Bundles of cable, 6 to 18 mm thick, run over the steel plates and beams of a melting furnace, some of them too hot to touch, and have to be held at single points with steel cable ties. This piece gives such a point: it keeps the bundle at least 20 mm off the plate, lets a tie be threaded round it after painting, and takes up no more than 150 x 25 mm of flat steel surface. The furnace shakes little but tilts by 30°, and with 19 places on each one 380 are needed a year.

One shape should serve every place, so it is a plain raised strip that can be welded to any flat steel.

It is S235, 3 mm thick and 20 wide, laser-cut and folded four times. At 380 a year a press tool would not pay, and the brake needs only one setting for all of them.

The top stands 24 mm above the plate. That keeps the cables off the hot surface and leaves 21 mm beneath, enough to pass a tie and pull it tight. The middle is about 38 mm long, so a bundle lies straight on it.

Two feet of 22 mm at the ends take the welds, away from the tie, and the whole is 130 mm long. The legs slope, which keeps the folds open and easy to reach on the brake.

CAD program (FreeCAD, mm):

```python
"""Cable bridge."""

import math

import FreeCAD as App
import Part
from FreeCAD import Vector

TIE_BAR_W = 20
TIE_BAR_H = 24
TIE_BAR_T = 3
BRIDGE_L = 130
BRIDGE_FOOT = 22


def bend_edges(shape, heights):
    """The edges across the bar at the bends, at the given heights."""
    return [e for e in shape.Edges
            if abs(e.CenterOfMass.y) < 1e-3
            and abs(e.CenterOfMass.x) < end - 1e-3
            and any(abs(e.CenterOfMass.z - z) < 1e-3 for z in heights)]


length = BRIDGE_L
foot = BRIDGE_FOOT

end, leg = length / 2, length / 2 - foot
under = TIE_BAR_H - TIE_BAR_T
slope = math.atan2(under, TIE_BAR_H)
# the corners of the two sides lie this far either way of each bend
miter = TIE_BAR_T / 2 * math.tan(slope / 2)

profile = [
    (-end, 0),
    (-leg + miter, 0),
    (TIE_BAR_H - leg + miter, under),
    (leg - TIE_BAR_H - miter, under),
    (leg - miter, 0),
    (end, 0),
    (end, TIE_BAR_T),
    (leg + miter, TIE_BAR_T),
    (leg - TIE_BAR_H + miter, TIE_BAR_H),
    (TIE_BAR_H - leg - miter, TIE_BAR_H),
    (-leg - miter, TIE_BAR_T),
    (-end, TIE_BAR_T),
]
points = [Vector(x, -TIE_BAR_W / 2, z) for x, z in profile]
bar = Part.Face(Part.makePolygon(points + points[:1])).extrude(Vector(0, TIE_BAR_W, 0))

# outside and inside of the bends
bar = bar.makeFillet(2 * TIE_BAR_T, bend_edges(bar, (0, TIE_BAR_H)))
bar = bar.makeFillet(TIE_BAR_T, bend_edges(bar, (TIE_BAR_T, under)))

result = bar
Part.show(result)
```
